On the end of a pump's crank pin, two ball bearings carry an orbiting scroll. Something must keep their inner rings on the pin while the scroll pulls forward.

- Datum: the front face of the front inner ring, on the pin's axis.
- Inner ring: 25 mm bore, 33.6 mm outside. The outer ring starts at 33.8 mm and must not be touched.
- The pin ends 0.3 mm behind the datum and has an M8 thread in its centre.
- In front is a blind pocket in the scroll, 44 mm across and 7 mm deep. It turns relative to the pin at 1,800 rpm, so nothing on the pin may touch it.
- Thrust: 1,180 N forward, from air pressure behind the scroll.
- Greased bearings, in air, warm.
- Quantity: 4,000 a year.

Only 7 mm is free in front of the bearings, and an ordinary M8 cap head is 8 mm high by itself. The washer is therefore countersunk for a flat-headed M8 screw. It is 5.5 mm thick: the cone takes 4.5 mm and about 1 mm of plain bore remains below it. With the head flush, 1.5 mm stays clear to the turning pocket.

The outside is 32 mm. That covers most of the inner ring's face and stays 0.9 mm inside the outer ring. The contact area is π / 4 × (32² − 25²) = 313 mm², so the thrust adds 1,180 / 313 = 3.8 N/mm².

Because the pin stops 0.3 mm short of the bearings, the flat rear face clamps the rings before it can reach the pin.

C45 steel carries the screw's pull without the cone spreading. The part is round throughout, so it is turned from bar, then blackened; in air beside greased bearings it needs no more protection.

The part in build123d (millimetres):

```python
"""Crank washer."""

from build123d import *

WASHER, WASHER_SINK = (9, 32, 5.5), 17.92  # for an M8 head to ISO 10642
profile = [(WASHER[0] / 2, 0), (WASHER[1] / 2, 0), (WASHER[1] / 2, WASHER[2]), (WASHER_SINK / 2, WASHER[2]), (WASHER[0] / 2, WASHER[2] - (WASHER_SINK - WASHER[0]) / 2)]
axis = Axis.Z

with BuildPart() as part:
    with BuildSketch(Plane.XZ if axis == Axis.Z else Plane.YX):
        with BuildLine():
            Polyline(profile, close=True)
        make_face()
    revolve(axis=axis)

result = part.part
```
